The rear glass of a camera lens needs a holder that slides with the focus; 8,000 a year. With z forward from the camera flange, it passes through a 22.6 mm bore that ends at z 1, and must stay ahead of z -9.5. From the back it holds an 18 mm doublet, whose rear face is flat outside 14.8 mm at z -7.41; a 19 mm spacer and element from z 1.36; and a 20 mm spacer and doublet from z 4.46. A ring with a 21 x 0.5 mm thread presses on the last doublet at z 11.34. The holder screws from behind into a tube with a 31 x 0.5 mm thread at z 7.5 to 10.8 and a 30 mm bore from z 12, and clamps the iris at z 13.9. A 25 mm spring pushes forward on it at z 8.4 with 11 N.

Everything loads from the front, so the bores step down toward the camera: 20, 19 and 18 mm, then a 15 mm lip that catches the flat rim of the last doublet. One chucking cuts them all, which keeps the groups in line. The steps at z 1.2 and 4.3 stand 0.16 mm behind the spacers, so the stack seats on the lip alone and can't be left loose.

The part is turned from 6061 and black anodised against stray light. The nose is 22.2 mm across, 0.2 mm a side clear of the bore, and keeps a 1.1 mm wall round the 20 mm glass. It ends at z -8.3, with a lip 0.9 mm thick.

The shoulder at z 8.4 carries the spring. Ahead of the 31 mm thread, a 29.96 mm pilot centres the cell in the tube's bore, and its end face clamps the iris. Two 1.5 mm holes in the shoulder take a pin spanner.

CAD program (CadQuery, mm):

```python
"""Rear cell."""

import cadquery as cq
import math

REAR_Z = -8.3
EDGE = 0.2  # edge break
SLIP = 0.04
RELIEF = 1.2
RECESS = 0.2
REAR_THREAD_D, REAR_THREAD, REAR_NOSE_D, RETAINER_D, RETAINER_THREAD_Z = 31, (8.4, 10.8), 22.2, 21, 11
CELL_SPANNER = (13.5, 1.5, 2.5)
BASE_D = 30
BASE = (13.9, 21.7)
GLASS = {
    1: (37, 63.2, 48, 1.8, 17.2, 1.70, 56),
    2: (27, 51, -68, 9, -40.4, 1.83, 43),
    3: (25, 41, 28.3, 7.2, -26, 1.83, 43),
    4: (25, 33.8, -26, 1.2, 0, 1.58, 41),
    5: (21, 29, -37.8, 4.1, -15.2, 1.57, 56),
    6: (21, 24.9, -15.2, 1.2, 22.8, 1.70, 30),
    7: (20, 11.5, 253, 1.2, 59, 1.60, 38),
    8: (20, 10.3, 59, 3.7, -29.4, 1.83, 43),
    9: (19, 6.3, 22.9, 3.1, 0, 1.83, 43),
    10: (18, 1, -88, 1.2, 11.1, 1.81, 25),
    11: (18, -0.2, 11.1, 7, 128, 1.83, 43),
}
FRONT_FLAT = {2: 24.4, 5: 19, 10: 16}  # hollow faces are ground flat outside these diameters
REAR_FLAT = {1: 26, 6: 17.4, 11: 14.8}
SPACERS = {1: 24.6, 2: 23, 4: 19.2, 8: 18, 9: 16.2}  # the element ahead of each spacer: its bore
REAR_LIP = 15


def sag(radius, d):
    return radius and radius - math.copysign(math.sqrt(radius**2 - d**2 / 4), radius)


def front_face(n, d):
    """z of element n's front face at diameter d."""
    return GLASS[n][1] - sag(GLASS[n][2], min(d, FRONT_FLAT.get(n, d)))


def rear_face(n, d):
    return GLASS[n][1] - GLASS[n][3] - sag(GLASS[n][4], min(d, REAR_FLAT.get(n, d)))


def behind(z):
    """Where a cell's bore widens: clear behind the glass or spacer that ends at z."""
    return round(z - EDGE, 1)


def steps(z, *lands):
    """Corners (diameter, z) of a stepped face that starts at z; a land is (diameter, z of its front end)."""
    starts = [z, *(end for _, end in lands)]
    return [corner for start, (d, end) in zip(starts, lands) for corner in ((d, start), (d, end))]


def profile(outside, inside, bevels=None):
    """Half section of a turned piece. Square edges are broken by EDGE, or as bevels says (0: sharp)."""
    corners = outside + inside[::-1]
    points = [cq.Vector(d / 2, z) for d, z in corners]
    outline = []
    for corner, before, at, after in zip(corners, points[-1:] + points, points, points[1:] + points):
        a, b = at - before, after - at
        square = a.cross(b).z > 0 and abs(a.dot(b)) < 1e-6 and min(a.Length, b.Length) > 0.35
        if size := (bevels or {}).get(corner, EDGE * square):
            outline += [at - a.normalized() * size, at + b.normalized() * size]
        else:
            outline.append(at)
    return cq.Workplane("XZ").polyline(outline).close()


def spanner_holes(z, r, d, depth):
    return cq.Workplane("XY", origin=(0, 0, z)).pushPoints([(r, 0), (-r, 0)]).circle(d / 2).extrude(depth)


lip = (REAR_LIP, rear_face(11, REAR_LIP))
outside = steps(REAR_Z, (REAR_NOSE_D, REAR_THREAD[0]), (REAR_THREAD_D, REAR_THREAD[1]), (BASE_D - SLIP, BASE[0]))
inside = steps(REAR_Z, lip, (GLASS[10][0], behind(front_face(10, SPACERS[9]))), (GLASS[9][0], behind(front_face(9, SPACERS[8]))),
               (GLASS[7][0], RETAINER_THREAD_Z - RELIEF), (RETAINER_D + RECESS, RETAINER_THREAD_Z), (RETAINER_D, BASE[0]))
cell = profile(outside, inside, {lip: 0}).revolve(360, (0, 0), (0, 1))
cell = cell.cut(spanner_holes(REAR_THREAD[0], *CELL_SPANNER))

result = cell
```
